When a circuit breaker trips, this lever is let go and folds the toggle that holds the contacts shut. Places are (toward line end, toward operator) in mm from its pivot, in the latched position; angles count from the first direction toward the second.
- Turns on a 3.9 mm pin, in a 2.2 mm wide space between spacers and links.
- The toggle's 3.4 mm pin sits at (-15, 5.5) and pushes it 420 N outward and 285 N toward the load end (estimates).
- The latch's hook holds it on the ray at 198°, from radius 37.4 outward. The hook's tip reaches in to radius 36.6.
- Tripped, it has swung 18° outward and must keep the latch back. The hook's tip then touches it at 208.5°, radius 38.5.
- To reset, a 4 mm pin presses it 2.5° past the latch. The pin's centre runs straight from (-27.2, -5.1) to (-36.1, 1.6) on the lever.
- The catch must slide freely for years.
- 100,000 a year.

The lever must hold the toggle's push on a small edge and release it the same way each time. The push turns it with 420 x 15 - 285 x 5.5 = about 4,700 N·mm. At a radius of 38.5 mm the catch carries only 122 N of that.

It is blanked from 2 mm 16MnCr5, which leaves 0.2 mm of side play. Case hardening keeps the catch from wearing while the core stays tough, and the catch face is ground so that it slides evenly.

The catch is a radial step, about 2.2 mm deep, whose floor lies 0.3 mm clear of the hook's tip. Below it a rim of 38.5 mm radius runs on to 212°. After a trip this rim stands in front of the hook, past its tip at 208.5°, so the latch can't close too early.

On the other side a straight ramp follows the reset pin's path, 2 mm from its centre. It ends in a horn over the hook's pocket, which carries the pin to the end of its stroke.

The model, in build123d:

```python
"""Cradle."""

from math import acos, atan2, degrees
from build123d import *

BAR, FORK, CRADLE = Vector(-11, 20), Vector(-2.5, 28.5), Vector(18.5, 53)
LATCH = Vector(-20, 33.5)
CRANK, HANGER = Vector(15, -1), Vector(-15, 5.5)  # arm pin on the crossbar, link pin on the cradle
RESET_PIN = Vector(-13.3, 25.5)  # on the fork
LOWER, LOCK = 15, 1.2  # the lower link; closed, it leans past straight, so the contacts can't fold the toggle
OPEN, SHUT = 20, 4  # the crossbar lifted and pressed down
OVERSET, LATCH_SWING, LATCH_SPARE = 2.5, 9, 1.5  # cradle pressed past its latch; latch released, and past its sear
TRIPPED, RESET = 14.5, -4.1  # the handle's lean toward the line end; at reset its grip meets the cover
CATCH_R, CATCH_ANGLE, RIM_ANGLE = 38.5, 198, 14  # the cradle's catch and the rim below it
PIN_D = 4
CRADLE_T = 2
UPPER_X = 1.1
FRAME_X = 14.4


def turned(point, angle):
    return point.rotate(Axis.Z, angle)


def polar(radius, angle):
    return turned(Vector(radius, 0), angle)


def bearing(line):
    return degrees(atan2(line.Y, line.X))


def meet(a, from_a, b, from_b):
    """The point at these distances from a and b, left of the line from a to b."""
    span = (b - a).length
    return a + polar(from_a, bearing(b - a) + degrees(acos((from_a**2 + span**2 - from_b**2) / (2 * from_a * span))))


ARM_PIN, ARM_PIN_ON, LINK_PIN_ON = BAR + turned(CRANK, OPEN), BAR + turned(CRANK, -SHUT), CRADLE + HANGER
KNEE_ON = ARM_PIN_ON + polar(LOWER, bearing(LINK_PIN_ON - ARM_PIN_ON) - LOCK)
KNEE = meet(ARM_PIN, LOWER, CRADLE, (KNEE_ON - CRADLE).length)  # tripped, the upper links have swung with the cradle
RELEASE = bearing(KNEE_ON - CRADLE) - bearing(KNEE - CRADLE)
HOOK_TOP = turned(CRADLE + polar(CATCH_R, CATCH_ANGLE - 7.5) - LATCH, -LATCH_SWING)  # on the latch
PINS = {  # body, length between the shoulders, riveted ends
    "Frame pin": (PIN_D - 0.1, 2 * FRAME_X, 3),
    "Link pin": (3.4, 2 * UPPER_X, 2.5),
}
CUT = Mode.SUBTRACT


def reset_pin(lean, released):
    """Where the fork's pin lies on the cradle."""
    return turned(FORK + turned(RESET_PIN, -lean) - CRADLE, released)


first, last = reset_pin(TRIPPED, RELEASE), reset_pin(RESET, -OVERSET)
ramp = bearing(last - first)
first, last = (p + polar(PIN_D / 2, ramp + 90) for p in (first, last))
horn = last + polar(1.8, ramp)
with BuildPart() as cradle:
    with BuildSketch(Plane.YZ):
        with BuildLine():
            rim = CenterArc((0, 0), CATCH_R, CATCH_ANGLE, RIM_ANGLE)  # holds the latch back while tripped
            floor = CenterArc((0, 0), (LATCH + turned(HOOK_TOP, -LATCH_SPARE) - CRADLE).length, CATCH_ANGLE, -11.5)
            Line(rim @ 0, floor @ 0)
            FilletPolyline(rim @ 1, polar(CATCH_R - 2.4, CATCH_ANGLE + RIM_ANGLE), (-28.5, -14.2), (-17, -11.5), (0, -3.5), (0, 4),
                           HANGER + Vector(0, 3), HANGER - Vector(3, 0), (-20, -5),
                           first - polar(1.5, ramp), horn,  # the ramp that the fork's pin resets it by
                           horn - Vector(0, 3), floor @ 1, radius=0.8)
        make_face()
        Circle(4.5)
        with Locations(HANGER):
            Circle(3.8)
            Circle(PINS["Link pin"][0] / 2 + 0.05, mode=CUT)
        Circle(PIN_D / 2, mode=CUT)
    extrude(amount=CRADLE_T / 2, both=True)

result = cradle.part
```
